A spin-on oil filter has to be held on an aluminium gear case, and the cleaned oil has to return through its middle. From the machined filter seat, the case has an M20 x 1.5 thread 15 mm deep; the filter's own M20 x 1.5 thread runs from 4 to 16 mm above the seat, and its base leaves 4 mm of height free round the centre, out to 28 mm radius. Flow is 12 l/min at up to 3 bar and about 100 °C, and the filter's gasket seals at 62 mm diameter. The part must stay in the case when a filter is unscrewed. One goes into each of 150,000 units a year.

Both neighbours have the same thread, so a hollow double-ended stud joins them.

- **Hexagon:** 24 mm across flats and 3 mm thick, it fits in the 4 mm under the filter. It gives a spanner hold and a shoulder to tighten against the case, so the stud stays when the filter turns.
- **Threads:** they end 12 mm below and 16 mm above the seat, with roughly 9 mm of engagement each side. Reliefs of 17.7 mm let both run out before the hexagon.
- **Bore:** 12 mm, where 12 l/min flows at 1.8 m/s. The wall at the relief is still 2.85 mm. Oil pressure pulls with 0.3 x π x 31² = 900 N, only 7 MPa there.

Hexagon bar brings the flats ready-made, so turning, drilling and threading finish the part. Free-cutting steel suits that work, and the load asks for nothing stronger.

The model, in FreeCAD:

```python
"""Filter spigot."""

import math
import FreeCAD as App
import Part
from FreeCAD import Vector

FILTER_THREAD = 20
FILTER_SPIGOT_ENDS, FILTER_HEXAGON, FILTER_RELIEF, FILTER_BORE = (-12, 16), (24, 3), (17.7, 2.5), 12


def turned(profile):
    """Corners (radius, z), revolved about the z axis."""
    points = [Vector(radius, 0, z) for radius, z in profile]
    section = Part.Face(Part.makePolygon(points + points[:1]))
    return section.revolve(Vector(0, 0, 0), Vector(0, 0, 1), 360)


def make_filter_spigot():  # M20 x 1.5 at both ends
    (start, end), (across_flats, collar), (relief_d, relief) = FILTER_SPIGOT_ENDS, FILTER_HEXAGON, FILTER_RELIEF
    radius, chamfer = FILTER_THREAD / 2, 1
    spigot = turned([
        (0, start),
        (radius - chamfer, start),
        (radius, start + chamfer),
        (radius, -relief),
        (relief_d / 2, -relief),
        (relief_d / 2, collar + relief),
        (radius, collar + relief),
        (radius, end - chamfer),
        (radius - chamfer, end),
        (0, end),
    ])
    spigot = spigot.fuse(hexagon(across_flats).extrude(Vector(0, 0, collar)))
    bore = Part.makeCylinder(FILTER_BORE / 2, end - start, Vector(0, 0, start))
    return spigot.cut(bore).removeSplitter()


def hexagon(across_flats):
    radius = across_flats / math.sqrt(3)
    corners = [Vector(radius * math.cos(math.radians(60 * k)), radius * math.sin(math.radians(60 * k)), 0)
               for k in range(6)]
    return Part.Face(Part.makePolygon(corners + corners[:1]))


result = make_filter_spigot()
Part.show(result)
```
